A vacuum cleaner's floor roller is turned from one end by this shaft; the roller must pull off it by hand, tipping as its far end swings out. Measured outward from the inner face of a 4 x 9 x 4 mm ball bearing, whose inner ring is 5.6 mm across, a pressed-on pulley with a 3.52 mm bore sits from 4.1 to 11.4 mm, and a 3 x 7 x 3 mm bearing starts at 11.9 mm. On the other side the roller's pocket begins 0.9 mm from that face and is 11.2 mm round and 6 mm deep, with flats 6.6 mm apart. A jam puts up to 0.25 N·m through the shaft, among dust and hair, and 200,000 are needed a year.

Small, stepped and needed in large numbers, this suits cold heading in C10C steel, with zinc plating against damp dust. The shank steps down outward, from 3.96 to 3.6 and 2.97 mm, so bearing, pulley and second bearing all go on from one end.

The 3.6 mm length is knurled for the pulley and is the weakest part that carries torque: 16 x 250 / (π x 3.6³) = 27 MPa, which is low for steel.

The head is 11 mm across at its widest and tapers both ways, so the roller centres on a crown and can tip. Two trimmed flats, 5.8 mm apart, drive it with 0.4 mm of room on each side. A 5.5 mm collar under the head touches only the bearing's inner ring.

CAD program (FreeCAD, mm):

```python
"""Drive dog. A crowned head with two flats for the hub; from z = 0 a journal for a 684 bearing, a knurl for the pulley and a journal for an F683."""

import FreeCAD as App
import Part
from FreeCAD import Vector

BEARING_X = 110.9
DOG_SPAN = 11
DOG_FLATS = 5.8
DOG_D = 3.96
DOG_KNURL = 3.6
DOG_END = 2.97
OUTER_X = 122.8

DOG_SHOULDER = OUTER_X - BEARING_X
DOG_HEAD = [(0, -6.2), (4.6, -6.2), (DOG_SPAN / 2, -4), (DOG_SPAN / 2, -3.2), (4.8, -0.9), (2.75, -0.5)]
DOG_SHANK = [(2.75, 0), (DOG_D / 2, 0), (DOG_D / 2, 4.1), (DOG_KNURL / 2, 4.1), (DOG_KNURL / 2, DOG_SHOULDER), (DOG_END / 2, DOG_SHOULDER),
             (DOG_END / 2, DOG_SHOULDER + 2.8), (0, DOG_SHOULDER + 2.8)]

# the profile lies in YZ, so the flats cut the seam off the head
points = [Vector(0, r, z) for r, z in DOG_HEAD + DOG_SHANK]
profile = Part.Face(Part.makePolygon(points + points[:1]))
dog = profile.revolve(Vector(0, 0, 0), Vector(0, 0, 1), 360)

flats = Part.makeBox(2 * DOG_SPAN, DOG_FLATS, 40, Vector(-DOG_SPAN, -DOG_FLATS / 2, -20))
result = dog.common(flats)
Part.show(result)
```
